This part links a gripper finger to its drive lever. Its shoulder, the datum, bears in the finger's keyway, 6.04 mm wide and 0.7 mm deep; ahead of it a 3.8 mm hole, countersunk to 4.4 mm at the shoulder, runs 5.1 mm through the finger. A 3 x 6 mm pin lies 7.9 mm behind the shoulder and works in the slot of a lever 2.9 mm thick. The lever swings 18 degrees either way about a pivot 15.9 mm behind the shoulder, and its tip reaches 9.8 mm from that pivot, 10.1 mm at the corners. Between finger and lever the part passes through a rail's round-ended window, 13 mm long and 6.8 mm wide, and travels 5.2 mm along it, over the floor of a pocket in the body, 11.4 mm behind the shoulder. The side force at the pin is 70 N, or 141 N if this finger alone jams. 3,000 a year, greased.

A side force 7.9 mm from the shoulder bends the stem, which decides the steel. At 70 N the stem's root sees 70 x 7.9/5.45 = 101 MPa, and about 204 MPa in a jam. Quenched and tempered 420 bar, with 600 MPa yield, takes this without later hardening.

The blank is turned with a 7 mm head and a 3.815 mm stem, ground for a 0.015 mm press fit. A 0.2 mm radius eases the stem's root.

Two flats bring the head to 6 mm. They lock it in the keyway and give 0.4 mm a side in the window; along the travel, 13 - 7 - 5.2 leaves 0.8 mm in all on the centreline, and about 0.13 mm at the corners of each round end.

The fork is 3.2 mm wide, so the lever may stand 0.3 mm out of line in total, and the cheeks are 1.4 mm thick. Its floor lies 2.8 mm beyond the pin to clear the lever's tip. The pin slips through the first cheek and is pressed lightly into the second.

The model, in CadQuery:

```python
"""Knuckle. z = 0 is the shoulder that bears in the finger's keyway."""

import cadquery as cq

EDGE = 0.3
PIVOT_AT = 35
PIN_SLIP_D, PIN_PRESS_D = 3.02, 2.99  # a cross pin slips through the first cheek and is pressed into the second
LEVER_REACH = 8
FORK_W = 3.2  # 0.3 more than the lever's thickness
BASE_AT = 50.2
BASE_FACE_AT = 56
KNUCKLE_HOLE_D = 3.8
KEYWAY_DEPTH = 0.7
STEM_PROUD, STEM_FIT, STEM_ROOT_R = 0.1, 0.015, 0.2
KNUCKLE_D, KNUCKLE_FLATS, KNUCKLE_PIN_MOUTH = 7, 6, 3.4
KNUCKLE_NOSE, KNUCKLE_FORK = 3, 2.8  # nose and fork reach so far from the pin
KNUCKLE_PIN_AT = PIVOT_AT + LEVER_REACH
KNUCKLE_AT = BASE_AT + KEYWAY_DEPTH
KNUCKLE_PIN_Z = KNUCKLE_PIN_AT - KNUCKLE_AT
KNUCKLE_L = KNUCKLE_NOSE - KNUCKLE_PIN_Z
STEM_D, STEM_L = KNUCKLE_HOLE_D + STEM_FIT, BASE_FACE_AT + STEM_PROUD - KNUCKLE_AT


def open_slot(width, depth, reach):
    """A slot along X, up from the knuckle's nose, with a lead-in."""
    half = width / 2
    return (
        cq.Workplane("YZ", origin=(0, 0, -KNUCKLE_L))
        .polyline([(-half - EDGE, 0), (-half, EDGE), (-half, depth), (half, depth), (half, EDGE), (half + EDGE, 0)])
        .close()
        .extrude(reach, both=True)
    )


head, stem = KNUCKLE_D / 2, STEM_D / 2
knuckle = (
    cq.Workplane("XZ")
    .polyline([(0, -KNUCKLE_L), (head - EDGE, -KNUCKLE_L), (head, EDGE - KNUCKLE_L), (head, 0), (stem, 0),
               (stem, STEM_L - EDGE), (stem - EDGE, STEM_L), (0, STEM_L)])
    .close()
    .revolve(360, (0, 0, 0), (0, 1, 0))
    .edges("%CIRCLE")
    .filter(lambda e: abs(e.Center().z) < 0.001 and e.radius() < head - EDGE)
    .fillet(STEM_ROOT_R)
)

# flats, fork and pin hole
knuckle = knuckle.intersect(cq.Workplane("XY").box(2 * KNUCKLE_D, KNUCKLE_FLATS, 4 * KNUCKLE_L))
knuckle = knuckle.cut(open_slot(FORK_W, KNUCKLE_NOSE + KNUCKLE_FORK, KNUCKLE_D))
pin_plane = cq.Workplane("ZX", origin=(0, KNUCKLE_FLATS / 2, KNUCKLE_PIN_Z))
knuckle = (
    knuckle
    .copyWorkplane(pin_plane)
    .cskHole(PIN_SLIP_D, KNUCKLE_PIN_MOUTH, 90, depth=KNUCKLE_FLATS / 2)
    .copyWorkplane(pin_plane)
    .hole(PIN_PRESS_D)
)

result = knuckle
```
